A nozzle spinning at 13,500 rpm picks up oil in a vacuum pump's sump and would stir all of it; design the fixed piece that shields the oil from it. Heights are from the floor of the aluminium sump, which has a central hole 10 mm across and 7 mm deep: the nozzle's 4.6 mm tip ends at 6 mm, it widens to 14 mm across at 10 mm, and the oil stands 26.5 to 31.7 mm high. A strainer tube, 45.7 mm outside with a 0.5 mm wall and 37 mm high, stands loose on the floor and must be kept central, and used oil dripping from the bearing above, 14 to 20 mm from the axis, has to pass through it before reaching the nozzle. Each of the 200 pumps a year takes one, and baking warms it to 80 C.

Only the nozzle's tip should touch the sump's oil. The well is therefore a cup with an 18 mm bore, 2 mm clear of the nozzle's tube. Its rim is at 45 mm, 13 mm above the highest oil level, so oil cannot run in over it.

A 6.2 mm throat in the floor surrounds the tip with 0.8 mm of clearance. A 5 mm cross hole just below the tip brings in strained oil. Whatever leaks up past the tip is thrown back over the rim.

A sloping roof, 50 mm across, catches the dripping oil and sheds it 2 mm outside the strainer. A 44.3 mm step under the roof keeps the strainer central, and the roof holds it down with 0.5 mm of play.

The stem is pressed into the sump 0.03 mm tight. Both are aluminium, so heat does not loosen the fit. Everything but the cross hole is turned.

CAD program (FreeCAD, mm):

```python
"""Oil well. It stands round the nozzle, so that the sump's oil stays still; the throat in its floor runs close round the nozzle's tip.
Its roof holds the strainer, and sheds the returning oil outside it."""

import FreeCAD as App
import Part
from FreeCAD import Vector

PLAY = 0.2

SHRINK_FIT = 0.03
STRAINER_D = 45.7
STRAINER_T = 0.5
STRAINER_H = 37
WELL_D, WELL_BORE, WELL_H, WELL_FLOOR, ROOF_D, ROOF_Z = 24, 18, 45, 8, 50, STRAINER_H + 0.5
STEM_D, STEM_L, THROAT_D, WELL_INLET_D = 10, 6, 6.2, 5


def turned(*corners):
    """Revolves a half section; a corner is (diameter, z) or (diameter, z, chamfer)."""
    points = [Vector(d / 2, 0, z) for d, z, *_ in corners]
    outline = []
    for k, corner in enumerate(corners):
        point = points[k]
        if len(corner) == 3:
            size = corner[2]
            for neighbour in (points[k - 1], points[(k + 1) % len(points)]):
                outline.append(point + (neighbour - point).normalize() * size)
        else:
            outline.append(point)
    half = Part.Face(Part.makePolygon(outline + outline[:1]))
    return half.revolve(Vector(0, 0, 0), Vector(0, 0, 1), 360)


stem, spigot = STEM_D + SHRINK_FIT, STRAINER_D - 2 * (STRAINER_T + PLAY)
well = turned((THROAT_D, -STEM_L), (stem, -STEM_L, 0.5), (stem, 0), (WELL_D, 0), (WELL_D, ROOF_Z - 3.5),
              (spigot, ROOF_Z - 3.5, 0.5), (spigot, ROOF_Z), (ROOF_D, ROOF_Z), (ROOF_D, ROOF_Z + 1.5),
              (WELL_BORE + 2, WELL_H), (WELL_BORE, WELL_H), (WELL_BORE, WELL_FLOOR), (THROAT_D, WELL_FLOOR))
well_inlet = Part.makeCylinder(WELL_INLET_D / 2, WELL_D, Vector(WELL_D / 2, 0, 3.5), Vector(-1, 0, 0))

result = well.cut(well_inlet)
Part.show(result)
```
